Job: hinge a steering actuator's fork to a steering arm on a sprayer, and let a mechanic change the actuator in the field.

- Fork: 24 mm thick overall, bored 10 mm, with a 9 mm slot.
- Arm: 8 mm thick, reamed 10 mm, in the middle of the slot.
- The joint swings about 20 degrees each way, slowly.
- Peak force across the pin: 1,800 N.
- Retained by a standard DIN 6799 clip, size 8, which is 1 mm thick.
- Exposed to mud and spray, with no regular greasing.
- 300 a year.

The pin is turned in one piece from stainless 303, which machines freely and does not rust fast in its bore. The shank is 9.95 mm, a free fit in the 10 mm holes. A 14 mm head, 3 mm thick, stops it on one side of the fork.

The clip's groove starts 24.2 mm from the head, so the fork has 0.2 mm of end play and is not pinched. It is 1.05 mm wide and 8 mm at its root. Behind it 2.75 mm of shank remains to back the clip, including a 0.8 mm chamfer for easy entry.

Shear is light: 1,800 N over two sections of 78 mm² is 12 MPa. Bending between fork and arm gives about 58 MPa. The groove lies outside the fork, where neither load reaches it.

CAD program (build123d, mm):

```python
"""Clevis pin."""

from build123d import *

PIN_PLAY = 0.05
ARM_PIN = 10
CLEVIS = 24
CLIP_D = 8
CLIP_T = 1
CLEVIS_PIN_D, CLEVIS_PIN_L, CLEVIS_HEAD_D, CLEVIS_HEAD_H = ARM_PIN - PIN_PLAY, CLEVIS + 4, 14, 3
CLEVIS_GROOVE, CLEVIS_GROOVE_W = CLEVIS + 0.2, CLIP_T + 0.05


def outline(corners, plane=Plane.XY):
    """A sketch through corners (u, v), or (u, v, radius) where one is round."""
    with BuildSketch(plane) as face:
        Polygon(*[c[:2] for c in corners], align=None)
        for u, v, radius in (c for c in corners if len(c) == 3):
            fillet(face.vertices().sort_by_distance((u, v, 0))[0], radius)
    return face.sketch


def turned(corners, mode=Mode.ADD):
    """Revolves corners (radius, z) about z."""
    revolve(outline(corners, Plane.XZ), Axis.Z, mode=mode)


shank, groove_end = CLEVIS_PIN_D / 2, CLEVIS_GROOVE + CLEVIS_GROOVE_W
with BuildPart() as part:
    turned([(0, -CLEVIS_HEAD_H), (CLEVIS_HEAD_D / 2, -CLEVIS_HEAD_H), (CLEVIS_HEAD_D / 2, 0), (shank, 0), (shank, CLEVIS_GROOVE),
            (CLIP_D / 2, CLEVIS_GROOVE), (CLIP_D / 2, groove_end), (shank, groove_end), (shank, CLEVIS_PIN_L - 0.8),
            (shank - 0.8, CLEVIS_PIN_L), (0, CLEVIS_PIN_L)])

result = part.part
```
